Positions in mm: x rearward from the front axle, y from the middle.
- Carries the electrical boxes behind a buggy's cabin.
- Supports, tops level: 45 square rails at y ±185, ending at x 2,357; 38 round tubes from (2,093, ±790) to (2,390, ±185); 6 thick ribs at x 2,405, out to y ±470.
- Posts, 45 square, rise at (2,380, ±185); the space between them stays open behind x 2,352.
- Two boxes, 250 square, 11 and 10 kg, centred at (2,355, ±345): M6 threads at x 2,255 and 2,455, y ±255 and ±355.
- Battery, 13 kg: M6 at (2,220, 0) and (2,300, 0).
- Cable grommet for an 80 hole at (2,125, 0).
- A bulkhead 1,475 wide stands at x 2,071; the floor ends at x 2,057.
- Tyres sweep behind x 2,280, outside y ±525.
- 3 g landings. Three a year.

The shelf carries 34 kg, about 1 kN at 3 g, and rails, tubes and ribs lie close under every box. Sheet of 3 mm is enough. DC01 welds to those steel supports, and one laser cut makes the outline and all holes.

The front edge is 1,480 mm wide, so the whole bulkhead stands on it, and it leaves 3 mm to the floor. Behind that the sides slant in to 474 mm from the middle. This just holds the boxes, which end at 470, and stays 51 mm inside the tyres' sweep. The rear is cut out between the posts, leaving a wing on each side under a box. The wings start at y 215, clear of the posts' outer faces at 207.5.

The boxes are screwed from below through 6.6 mm holes.

CAD program (OpenSCAD, mm):

```openscad
// Rear shelf.

$fn = 96;

eps = 0.01;

CLEAR = 6.6;  // clearance hole for M6
MAIN = 45;  // frame tube size
HALF = MAIN / 2;
CRADLE_Y = 185;
FLOOR_X = 2035;
AXLE_X = 2680;
CRADLE_POST_X = -300;  // from the axle
SHELF_GROMMET_X = 2125;
GROMMET_D = 80;
SHELF_T = 3;
BOX_X = 2355;
BOX_Y = 345;
BOX_HALF = 125;
BOX_SCREWS = [for (u = [-100, 100], v = [-90, 10]) [u, v]];
AUX_BATTERY_X = 2260;
CASE_FEET = [[-40, 0], [40, 0]];

REAR_POST = AXLE_X + CRADLE_POST_X;

front = FLOOR_X + HALF + 3;
back = BOX_X + BOX_HALF;
post = REAR_POST - HALF - 6;

// Corners as [x, y, radius]
half = [
    [front, 740, 5],
    [2110, 740, 10],
    [2235, BOX_Y + BOX_HALF + 4, 10],
    [back, BOX_Y + BOX_HALF + 4, 10],
    [back, CRADLE_Y + 30, 5],
    [post, CRADLE_Y + 30, 5]
];

function xy(c) = [c[0], c[1]];
function unit(v) = v / norm(v);

// Points of the arc of radius r, tangent to both lines that meet at p
function corner_arc(before, p, after, r) =
    let (
        a = unit(before - p),
        b = unit(after - p),
        half_angle = acos(a * b) / 2,
        centre = p + unit(a + b) * r / sin(half_angle),
        start = p + a * r / tan(half_angle) - centre,
        from = atan2(start[1], start[0]),
        sweep = (cross(a, b) < 0 ? 1 : -1) * (180 - 2 * half_angle),
        steps = ceil($fn * abs(sweep) / 360)
    )
    [for (i = [0 : steps]) centre + r * [cos(from + sweep * i / steps), sin(from + sweep * i / steps)]];

// An outline that is symmetric about its first axis.
function both_sides(half) =
    concat(half, [for (i = [len(half) - 1 : -1 : 0]) [half[i][0], -half[i][1], half[i][2]]]);

// A polygon through corners [x, y, radius].
module outline(corners) {
    n = len(corners);
    polygon([
        for (k = [0 : n - 1])
            each corner_arc(xy(corners[(k + n - 1) % n]), xy(corners[k]),
                            xy(corners[(k + 1) % n]), corners[k][2])
    ]);
}

module holes(centres, d) {
    for (c = centres)
        translate([c[0], c[1], -eps])
            cylinder(d = d, h = SHELF_T + 2 * eps);
}

difference() {
    linear_extrude(SHELF_T)
        outline(both_sides(half));

    holes([for (side = [-1, 1], s = BOX_SCREWS) [BOX_X + s[0], side * (BOX_Y + s[1])]], CLEAR);
    holes([for (f = CASE_FEET) [AUX_BATTERY_X + f[0], f[1]]], CLEAR);
    holes([[SHELF_GROMMET_X, 0]], GROMMET_D);
}
```
